This door closes the battery bay in the back of a hand-held game controller. Datum: centre of the opening on the outer face, z into the product.

- Opening 62.5 × 34.5 mm, corner radius 2, in a 2 mm wall, with a ledge behind it at z = 2.
- Long edge at +y: two slots behind the wall, 9 mm wide at x = ±18, from z = 2 to 4, open to y = 21.
- Long edge at -y: a notch in the wall, 14 mm wide, runs out to y = -24.2. A fingernail recess 1 mm deep lies beyond it.
- Behind that notch there is free room up to z = 17, outside the bay's wall at y = -17.
- Two AA cells, 46 g together, lie from z = 2.3 upwards. The door keeps them in, also in a 1 m fall.
- Opened by hand, without tools, for years. Flush outside.
- 500,000 a year.

The door must open by fingernail many times, so the catch has to flex without tiring. I mould it in ABS, in one piece with its spring.

The plate is 62 × 34 × 2 mm, which leaves 0.25 mm all round. Two tabs, 8 mm wide, reach 2.2 mm beyond the plate and under the wall at +y, so the door tips in there and swings shut.

At the other edge a U-shaped spring rises to z = 15 in the free room and comes back down to a barb that hooks 1.1 mm behind the wall. Both legs of the U bend, so each supplies about half the movement: 1.5 × 1.6 × 0.55 / 11.5² is about 1% strain. A single leg of that length would see about 2%.

The spring is 12 mm wide in the 14 mm notch. The undersides of tabs and barb face straight along the draw, through the open plan beside the plate, so the tool needs no slides.

The part in CadQuery (millimetres):

```python
"""Battery door."""

import cadquery as cq

WALL = 2
DRAFT = 1
DOOR = (62, 34)
DOOR_TABS = (-18, 18)
DOOR_CATCH = -24.2

edge, catch = -DOOR[1] / 2, DOOR_CATCH
spring = [(edge + 1, 0), (edge + 1, WALL), (edge - 0.4, WALL), (edge - 0.7, 15), (catch + 1.2, 15), (catch + 0.6, 7), (catch - 1.1, 2.7), (catch - 1.1, 2.1),
          (catch, 2.1), (catch, 0), (catch + 2, 0), (catch + 2.7, 13.5), (edge - 2.2, 13.5), (edge - 1.9, 0)]
tab = [(-3.5, 1), (0, 1), (0, 2.1), (2.2, 2.1), (2.2, 3.3), (-3.5, 3.5)]

# The spring: inner bend, outer bend, then drafted sides
door = (
    cq.Workplane("YZ")
    .polyline(spring).close()
    .extrude(7, both=True)
    .edges(cq.selectors.BoxSelector((-1, catch + 2.2, 13.4), (1, edge - 2, 13.6)))
    .fillet(0.8)
    .edges("|X and >Z")
    .fillet(2.2)
    .intersect(cq.Workplane("XY").rect(12, 60).extrude(16, taper=DRAFT))
)

# The door plate
plate = cq.Workplane("XY").rect(*DOOR).extrude(WALL).edges("|Z").fillet(1.8)
door = door.union(plate)

# The tabs
for x in DOOR_TABS:
    door = door.union(
        cq.Workplane("YZ", origin=(x, -edge, 0)).polyline(tab).close().extrude(4, both=True)
    )

result = door
```
